- Connects a vacuum hose to the suction box of a robot's gripper.
- Hose: 30 mm bore, 37 mm outside, hung from above and moving with the gripper all day. Vacuum 0.6 bar, with as little throttling as possible.
- Box: aluminium deck 11 mm thick, with a 28 mm hole right through into the chamber, chamfered 0.5 mm at the top. The hole's centre is 29 mm from the deck's edge.
- The chamber below must stay clear, and the joint must be airtight.
- Indoors, dry; 600 a year.

Air flow asks for the widest bore that the deck's 28 mm hole allows. I bore 25 mm straight through, which leaves 1.5 mm of wall in the deck and 2.5 mm above it.

The outside is 30 mm to suit the hose, and 46 mm long, about one and a half diameters, so that the hose has a good grip and room for a clip. The top edge has a 1 mm chamfer to start it.

Below, a spigot of 27.94 mm fills the deck's 11 mm and ends flush with the chamber's roof. A 1 mm shoulder sets the height. The stub is bonded in: a thread would cost wall and still need sealing. The vacuum's force on a 30 mm bore is 42 N, and the bond has some 880 mm² between the two chamfers, so that force hardly loads it. The moving hose loads it more. I take 50 N sideways at the stub's top: 51.5 mm above the bond's middle that makes 2.6 N m, which the bond takes with about 0.4 N/mm² of shear, where a structural adhesive holds 10 or more. The 1.5 mm wall gets 3 N/mm² in bending, which is little for 6061.

It is turned from 6061 bar, spigot first, and anodised with the bonding face masked.

CAD program (OpenSCAD, mm):

```openscad
// Hose stub.

$fn = 96;

LEAD_IN = 0.5;

BOX_DECK = 11;
STUB_D = 30;
STUB_H = 46;
STUB_SEAT = 28;
STUB_BORE = 25;
STUB_CHAMFER = 1;

seat_r = (STUB_SEAT - 0.06) / 2;

STUB_SECTION = [
    [STUB_BORE / 2, -BOX_DECK],
    [seat_r - LEAD_IN, -BOX_DECK],
    [seat_r, -BOX_DECK + LEAD_IN],
    [seat_r, 0],
    [STUB_D / 2, 0],
    [STUB_D / 2, STUB_H - STUB_CHAMFER],
    [STUB_D / 2 - STUB_CHAMFER, STUB_H],
    [STUB_BORE / 2, STUB_H]
];

module hose_stub() {
    rotate_extrude()
        polygon(STUB_SECTION);
}

hose_stub();
```
